- Joins the two halves of a seat-tube clamp for good, and lets the front half swing open for fitting.
- Runs through a fork and a tongue, both aluminium, with 4.0 mm holes. The tongue is 6.4 mm thick. The fork's outer faces are 13.2 mm apart, and its cheeks are 3.3 mm each.
- The jaw must turn freely by hand through about 105°.
- Load with the clamp tight: an estimated 2.2 kN across the pin, shared by the two cheeks.
- Must not work loose on the road, and is never taken out.
- Outdoors in rain and salt.
- Needed: 50,000 a year.

Since the pin never comes out, it needs no thread or clip: a head at one end and a peened tail at the other. It is cold headed from 23MnB4 and left unhardened, so that the tail spreads without cracking, then zinc plated.

The shank is 3.92 mm, which gives 0.08 mm of play in the holes before plating. In double shear it carries 2,200/(2 × 12.1) = 91 MPa, which this steel bears easily.

The shank is 13.2 mm long, to match the fork. The head is 5.4 mm across and 1 mm high, with a shallow conical dimple. The tail is peened to 5.6 × 0.8 mm. Both ends overlap the 4 mm hole by at least 0.7 mm all round.

CAD program (CadQuery, mm):

```python
"""Hinge pin."""

import cadquery as cq

HINGE_D = 4
KNUCKLE_H = 13.2
PLAY = 0.08
HEAD_R = 0.5
HINGE_HEAD, HINGE_DIMPLE, HINGE_PEEN = (5.4, 1), (3, 0.5), (5.6, 0.8)  # diameter, height


def headed(head, *steps):
    """A pin: a head (diameter, height) on z = 0, and below it steps (diameter, length)."""
    pin = cq.Workplane("XY").circle(head[0] / 2).extrude(head[1]).faces(">Z").edges().fillet(HEAD_R)
    z = 0
    for d, length in steps:
        pin = pin.union(cq.Workplane("XY", origin=(0, 0, z)).circle(d / 2).extrude(-length))
        z -= length
    return pin.faces("<Z").edges().fillet(0.3)


pin = headed(HINGE_HEAD, (HINGE_D - PLAY, KNUCKLE_H), HINGE_PEEN)
dimple = cq.Solid.makeCone(
    0, HINGE_DIMPLE[0] / 2, HINGE_DIMPLE[1], pnt=cq.Vector(0, 0, HINGE_HEAD[1] - HINGE_DIMPLE[1])
)

result = pin.cut(cq.Workplane(obj=dimple))
```
